We need the fixed liner that leads the cables up through the robot's waist and keeps reducer grease off them. Heights are from the underside of the base's deck, upward.

- Deck: 56 H7 bore from 0 to 16.5, then a 102 mm recess for the carrier's O-ring up to 18, with four M4 threads on a 66 mm circle in the underside. A grease fitting leaves a 77 mm circle free below.
- Reducer carrier, fixed: 56 mm bore from 18 to 74.
- Centre gear, up to 950 rpm: 53 mm bore from 74 to 120.
- Lip seal 50 x 65 x 8 in the turret, at 121 to 129. It turns 165 degrees each way, at up to 175 deg/s.
- Turret's cable hole: 54 mm, from 129 to 132.

The cable bundle is 39 mm across and twists inside. Grease must not get past the deck either. The only load is the cables' rubbing. 400 a year.

The space lies between a 39 mm bundle and a gear bore of 53 mm. A 50 mm outside suits the seal and leaves 1.5 mm to the spinning gear. A 43 mm bore gives the cables 2 mm all round, so the wall is 3.5 mm.

The lip rubs on the sleeve, so I take C45, turned from thick tube. The 50 mm surface runs to 129 mm, the top of the seal, and the sleeve ends 3 mm above it. With only a 0.6 mm chamfer its top edge would be 48.8 mm across, about as wide as the seal's free lip, and the sleeve could fold or cut the lip as it is pushed up from below. So the top 3 mm is a taper at 30 degrees to the axis, from 50 mm at 129 mm to 46.5 mm at the end.

At the deck a 55.96 mm pilot, 16 mm long, centres the sleeve in the 56 H7 bore. Its groove has a 52.8 mm floor, so a 2 mm O-ring is squeezed to 1.6 mm, a fifth. Below it a 76 mm flange, 5 mm thick, takes four M4 screws from underneath and stays inside the free 77 mm circle. The bore's ends are chamfered, so that they don't cut the jackets.

The part in CadQuery (millimetres):

```python
"""Cable sleeve. Z is up from the base's foot, so the deck's underside, the brief's zero, is at z = WAIST_SEAT - 18 = 158."""

import math
import cadquery as cq

WAIST_SEAT = 176
SLEEVE_D, SLEEVE_BORE, SLEEVE_PILOT = 50, 43, 56
CLEARANCE = {4: 4.5}
LEAD_IN = 0.6

SLIP = 0.04  # comes off a pilot
SLEEVE_RING = WAIST_SEAT - 9  # the deck's bore centres the sleeve, and an O-ring seals it
SEAL_TOP, SLOPE = 287, math.tan(math.radians(30))  # from here up the sleeve tapers, to open the seal's lip as it is pushed in

foot, deck, shoulder, top = WAIST_SEAT - 23, WAIST_SEAT - 18, WAIST_SEAT - 2, 290
flange_r, pilot_r = 76 / 2, (SLEEVE_PILOT - SLIP) / 2
sleeve_r, bore_r = SLEEVE_D / 2, SLEEVE_BORE / 2

# (radius, height), up the outside and down the bore
profile = [
    (flange_r - LEAD_IN, foot),
    (flange_r, foot + LEAD_IN),
    (flange_r, deck - LEAD_IN),
    (flange_r - LEAD_IN, deck),
    (pilot_r, deck),
    (pilot_r, shoulder - LEAD_IN),
    (pilot_r - LEAD_IN, shoulder),
    (sleeve_r, shoulder),
    (sleeve_r, SEAL_TOP),
    (sleeve_r - (top - SEAL_TOP) * SLOPE, top),
    (bore_r + LEAD_IN, top),
    (bore_r, top - LEAD_IN),
    (bore_r, foot + LEAD_IN),
    (bore_r + LEAD_IN, foot),
]
sleeve = cq.Workplane("XZ").polyline(profile).close().revolve(360, (0, 0, 0), (0, 1, 0))

# O-ring groove
groove = (
    cq.Workplane("XY", origin=(0, 0, SLEEVE_RING - 1.35))
    .circle(SLEEVE_PILOT / 2 + 1)
    .circle((SLEEVE_PILOT - 3.2) / 2)
    .extrude(2 * 1.35)
)

# clearance holes for the flange's screws
screws = (
    cq.Workplane("XY", origin=(0, 0, foot))
    .polarArray(66 / 2, 0, 360, 4)
    .circle(CLEARANCE[4] / 2)
    .extrude(deck - foot)
)

result = sleeve.cut(groove).cut(screws)
```
